The case carries a metronome's movement and passes its tick to the air. Heights are from the table, other sizes from the case's centre.

- The movement hangs by four 2.9 mm tapping screws, driven from below, on seats 69.5 mm high: 41.1 mm to each side and 15 in front, and 39.8 to each side and 25 behind.
- On the right, a 6 mm key stem leaves 6 mm behind centre and 37 high. A 5 × 1.5 mm slider leaves 18 behind and 62 high. Its 10.5 mm knob comes in to 47 mm from the centre.
- The pendulum pivots 38.9 mm in front and 53 high, in a plane leaning back 10°, and swings 44° each way. A weight on its rod, 17 mm wide and 18.5 high, slides down to 12.5 mm above the pivot.
- A scale plate lies 6.5 mm behind that plane, on two 3 mm pegs 40 and 125 mm up from the pivot.
- A sound disc, centred on the pivot's axis, must bear on the case 4.8 mm in front of the plane.
- A removable cover closes the front. Two 7 mm wide tabs at its foot, 15.5 mm to each side, hook under the case's front ledge. At its top, a 9.5 mm wide hook catches behind the scale plate, 149.8 mm up from the pivot.
- A base closes the underside and meets the case's rim 3.5 mm high.
- Limits: 240 mm high, 130 mm wide and deep. Dry rooms. 100,000 a year.

At 100,000 a year I mould the case in ABS with a 2.2 mm wall. It is a bowed pyramid, 110 × 112 mm at the foot, with its top 210 mm above the table. It narrows upward, so the core draws out of the open underside.

The front is cut back to a leaning wall above a ledge 68 mm high. That makes room for the scale and cover, and a slot in the ledge lets the rod, the lowered weight and the cover's tabs through. Below the ledge, a rib about 1.4 mm wide meets the sound disc.

The screw bosses are thin loops with 1.3 mm walls, cored up to the side wall to limit sink marks. A short thick spot remains where they join it.

The right wall stands about 47.3 mm out at the slider, so a recess 1.1 mm deep lets the knob come fully in. Key and slider openings face the same way and share one side slide. The peg holes and the cover's latch opening come from a front slide.

The part in CadQuery (millimetres):

```python
"""Case."""

import cadquery as cq
from math import cos, radians, sin, sqrt, tan

HEIGHT, RIM, LEDGE, WALL = 210, 3.5, 68, 2.2
ROWS = [(RIM, 55, 56, 5, 7.5, 5), (104, 42, 41.5, 4, 5.5, 6), (212, 21.5, 19.5, 2, 3, 7.5)]  # z, half width, half depth, side bow, front bow, corner
CROWN_ACROSS, CROWN_ALONG, TOP_EDGE, LEDGE_R = 55, 200, 6, 8
SLOT_HALF, SLOT_FRONT, SLOT_END = 31, -42.3, -39
RECESS, KEY_RECESS, SELECTOR_RECESS, SELECTOR_HOLE = 1.1, 18, (13, 18), (7.5, 4.5)
TAB_X = 15.5
TAB_W = 7
HOOK_W = 9.5
MOUNT, MOUNT_SCREWS, RIB_T, BOSS_SLIT, BOSS_DEPTH = 69.5, [(41.1, -15), (39.8, 25)], 1.3, 1.4, 26.5
LEAN, PIVOT = 10, (0, -38.9, 53)
SWING = cq.Plane(origin=PIVOT, xDir=(1, 0, 0), normal=(0, -cos(radians(LEAN)), sin(radians(LEAN))))
SCALE_FACE = -5
SCALE_T = 1.5
SCALE_PEGS = (40, 125)
LATCH_Y = 149.8
SHAFT_FRONT = 1.4
END_PLAY = 0.6
DISC_T = 0.8
SHEET = 1.2
BUSH_FLANGE = 0.8
ARBOR = (6, 37)
SELECTOR = (18, 62)
PILOT = 2.3
STEM_D = 6
WALL_FACE = SCALE_FACE - SCALE_T
FRONT_LUG = SHAFT_FRONT + END_PLAY + BUSH_FLANGE
SHAFT_TIP = FRONT_LUG + SHEET


def beside(y, z):
    """The case's y and z of a point that lies y up the pendulum's plane from the pivot and z in front of it."""
    p = SWING.toWorldCoords((0, y, z))
    return p.y, p.z


LATCH = beside(LATCH_Y, WALL_FACE)  # the scale plate's edge that the cover's hook catches behind; the case only leaves room for the hook


def flared(outline, height, draft):
    """A prism on a flat outline that widens upwards, with sharp corners."""
    top = outline.offset2D(height * tan(radians(draft)), "intersection")[0]
    top = top.translate(cq.Vector(0, 0, height))
    return cq.Workplane(obj=cq.Solid.makeLoft([outline, top], True))


def row(z):
    """The pyramid's sizes at a height, on a parabola through the three rows."""
    share = [(z - b[0]) * (z - c[0]) / (a[0] - b[0]) / (a[0] - c[0]) for a, b, c in (ROWS, ROWS[1:] + ROWS[:1], ROWS[2:] + ROWS[:2])]
    return [sum(k * r[i] for k, r in zip(share, ROWS)) for i in range(1, 6)]


def plan(z, inset):
    """The pyramid's section: four bowed sides with round corners."""
    x, y, side_bow, front_bow, corner = row(z)
    x, y = x - inset, y - inset
    cx, cy = x - side_bow, y - front_bow
    outline = (
        cq.Workplane("XY", origin=(0, 0, z))
        .moveTo(cx, -cy)
        .threePointArc((x, 0), (cx, cy))
        .threePointArc((0, y), (-cx, cy))
        .threePointArc((-x, 0), (-cx, -cy))
        .threePointArc((0, -y), (cx, -cy))
        .close()
        .val()
    )
    face = cq.Face.makeFromWires(outline)
    return face.fillet2D(corner - inset, face.Vertices()).outerWire()


def pyramid(inset=0):
    body = cq.Workplane(obj=cq.Solid.makeLoft([plan(z, inset) for z in (0, ROWS[1][0], ROWS[2][0])]))
    r, middle, axis = CROWN_ACROSS - inset, HEIGHT - CROWN_ACROSS, HEIGHT - CROWN_ALONG
    side = middle + sqrt(r**2 - 40**2)
    crown = (
        cq.Workplane("XZ")
        .moveTo(-40, side)
        .threePointArc((0, middle + r), (40, side))
        .lineTo(40, middle + 80)
        .lineTo(-40, middle + 80)
        .close()
        .revolve(20, (0, axis, 0), (1, axis, 0))
        .rotate((0, 0, axis), (1, 0, axis), -10)
    )
    return body.cut(crown).faces(">Z").edges().fillet(TOP_EDGE - inset)


def wall_y(z, depth):
    """Where the plane that lies depth in front of the rod passes the height z."""
    return PIVOT[1] + (z - PIVOT[2]) * tan(radians(LEAN)) - depth / cos(radians(LEAN))


def bay(inset):
    """The room that the cover takes: in front of the leaning wall and above the ledge."""
    z = LEDGE + inset
    y, y_top = wall_y(z, WALL_FACE + inset), wall_y(220, WALL_FACE + inset)
    return (
        cq.Workplane("YZ", origin=(-70, 0, 0))
        .polyline([(-70, z + 0.7), (y, z), (y_top, 220), (-70, 220)])
        .close()
        .extrude(140)
        .edges(cq.selectors.NearestToPointSelector((0, y, z)))
        .fillet(LEDGE_R - inset)
    )


def rod_slot():
    half = [(TAB_X + TAB_W / 2 + 0.2, SLOT_FRONT + 0.07), (SLOT_HALF, SLOT_END), (SLOT_HALF, -25)]
    corners = half + [(-x, y) for x, y in half[::-1]]
    outline = cq.Workplane("XY", origin=(0, 0, LEDGE - 4)).polyline(corners).close().val()
    front = cq.Workplane(SWING).workplane(offset=WALL_FACE).rect(300, 300).extrude(100)
    return flared(outline, 12, 1).intersect(front)


def side_openings():
    """The recesses and holes of the key and the selector, drawn out to the right."""
    recesses = (
        cq.Workplane("YZ", origin=(40, 0, 0))
        .moveTo(*ARBOR)
        .circle(KEY_RECESS / 2)
        .moveTo(*SELECTOR)
        .ellipse(SELECTOR_RECESS[0] / 2, SELECTOR_RECESS[1] / 2)
        .extrude(40)
        .cut(pyramid(RECESS))
    )
    island = (
        cq.Workplane("YZ", origin=(40, 0, 0))
        .moveTo(*ARBOR)
        .circle(KEY_RECESS / 2 - 2)
        .extrude(40)
        .intersect(pyramid(RECESS / 2))
    )
    holes = (
        cq.Workplane("YZ", origin=(42, 0, 0))
        .moveTo(*ARBOR)
        .circle(STEM_D / 2 + 1)
        .moveTo(*SELECTOR)
        .rect(*SELECTOR_HOLE)
        .extrude(38)
    )
    return recesses.cut(island).union(holes)


def front_holes():
    """For the scale plate's pegs and the cover's hook."""
    holes = cq.Workplane("XZ", origin=(0, LATCH[0] + 4, LATCH[1] - 0.8)).rect(HOOK_W + 2, 4.6).extrude(70)
    for peg in SCALE_PEGS:
        y, z = beside(peg, WALL_FACE)
        holes = holes.union(cq.Workplane("XZ", origin=(0, y + 4, z)).circle(1.55).extrude(70))
    return holes


def abutment():
    """A rib on the front wall, which the sound disc bears on."""
    face = [beside(y, SHAFT_TIP + DISC_T + z) for y, z in ((-9, 4.5), (-2, 0), (2, 0))]
    rib = (
        cq.Workplane("YZ", origin=(-RIB_T, 0, 0))
        .polyline(face + [(face[2][0] + 0.15, LEDGE - 1), (face[0][0], LEDGE - 1)])
        .close()
        .extrude(2 * RIB_T)
    )
    outline = cq.Workplane("XY", origin=(0, face[1][0], face[0][1])).rect(RIB_T, 20).val()
    return rib.intersect(flared(outline, LEDGE - face[0][1], 0.5))


def boss_loop(x, y, z, grow):
    """The section of a screw boss: a round loop with a slit towards the side wall."""
    r = PILOT / 2 + RIB_T + grow
    outer, inner, end = BOSS_SLIT / 2 + RIB_T + grow, BOSS_SLIT / 2 - grow, 6 + grow
    meet = sqrt(r**2 - outer**2)
    return (
        cq.Workplane("XY", origin=(x, y, z))
        .moveTo(end, inner)
        .lineTo(end, outer)
        .lineTo(meet, outer)
        .threePointArc((-r, 0), (meet, -outer))
        .lineTo(end, -outer)
        .lineTo(end, -inner)
        .lineTo(grow, -inner)
        .lineTo(grow, inner)
        .close()
        .val()
    )


def case_fittings():
    """Screw bosses, each a thin loop on the side wall that is cored up to where it meets that wall, and the abutment of the sound disc."""
    # the leaning wall runs straight down behind the slot
    fittings = (
        cq.Workplane("YZ", origin=(-SLOT_HALF - 1.5, 0, 0))
        .polyline([(wall_y(z, WALL_FACE - depth), z) for z, depth in ((LEDGE - 1, 0), (LEDGE - 1, WALL), (LEDGE + 9, WALL), (LEDGE + 9, 0))])
        .close()
        .extrude(2 * (SLOT_HALF + 1.5))
    )
    for x, y in MOUNT_SCREWS:
        loops = [boss_loop(x, y, MOUNT, 0), boss_loop(x, y, MOUNT + 48, 48 * tan(radians(0.5)))]
        core = cq.Solid.makeCone(PILOT / 2 + 0.1, PILOT / 2 - 0.15, BOSS_DEPTH, cq.Vector(x, y, MOUNT))
        boss = cq.Workplane(obj=cq.Solid.makeLoft(loops, True)).cut(cq.Workplane(obj=core))
        fittings = fittings.union(boss).union(boss.mirror("YZ"))
    return fittings.union(abutment())


def case_room():
    return pyramid(WALL).cut(bay(-WALL)).cut(case_fittings())


def make_case():
    below = cq.Workplane("XY", origin=(0, 0, RIM)).rect(300, 300).extrude(-20)
    return (
        pyramid()
        .cut(bay(0))
        .cut(case_room())
        .cut(below)
        .cut(rod_slot())
        .cut(side_openings())
        .cut(front_holes())
    )


result = make_case()
```
